A hot exhaust tube passes through a steel bulkhead inside an electric furnace. One small part must hold the tube there, close the gap round it and connect it to earth. Take the tube's axis and the bulkhead's rear face as datum.

- Tube: stainless steel, 20 mm outside, about 0.14 kg. It carries fumes at up to 950 °C. It runs straight for only 2 mm behind the bulkhead before its bend starts. It is joined to this part for good.
- Bulkhead: galvanised sheet with a 22 mm hole for the tube. Two 3.2 mm pilot holes for 4.2 mm tapping screws lie level with the axis, 22 mm to each side. The screw heads are 8 mm across.
- Earth: metal-to-metal contact from tube to bulkhead, which must last in the heat.
- 3,600 a year are needed.

The tube's bend starts 2 mm behind the bulkhead, so whatever holds it must be thin. A flat plate of 1.5 mm sheet leaves 0.5 mm to spare.

Stainless 304 welds readily to the stainless tube. It also needs no paint, which would burn here and would insulate the earth path. The plate is laser-cut with all its holes in one pass, then tumbled to take off the burrs. Nothing is folded.

The middle hole is 20.3 mm, so the tube slides in with 0.15 mm a side, a gap that a weld closes easily. The outline is a 58 × 32 mm slot shape. Its 32 mm width covers the bulkhead's 22 mm hole by at least 5 mm all round, which shuts the gap.

The screw holes are 5 mm, 22 mm to each side, and give the 4.2 mm screws some play for lining up the tube. Beyond each hole 4.5 mm of metal remains, and the 8 mm heads sit wholly on the plate.

CAD program (build123d, mm):

```python
"""Flue flange. Holds the flue on the bulkhead and earths it"""

from build123d import *

SHEET = 1.5
CLEAR = 5
FLUE_D = 20
FLUE_EAR = 22


def rod(d, start, end, mode=Mode.ADD):
    """A round feature along z."""
    with Locations((0, 0, (start + end) / 2)):
        Cylinder(d / 2, abs(end - start), mode=mode)


def holes(places, d, reach=4 * SHEET):
    """Holes through the wall at each place."""
    with Locations(*places):
        rod(d, -reach, reach, Mode.SUBTRACT)


with BuildPart() as flange:
    with BuildSketch():
        SlotOverall(2 * FLUE_EAR + 14, FLUE_D + 12)
    extrude(amount=SHEET)
    Hole((FLUE_D + 0.3) / 2)
    holes([(-FLUE_EAR, 0), (FLUE_EAR, 0)], CLEAR)

result = flange.part
```
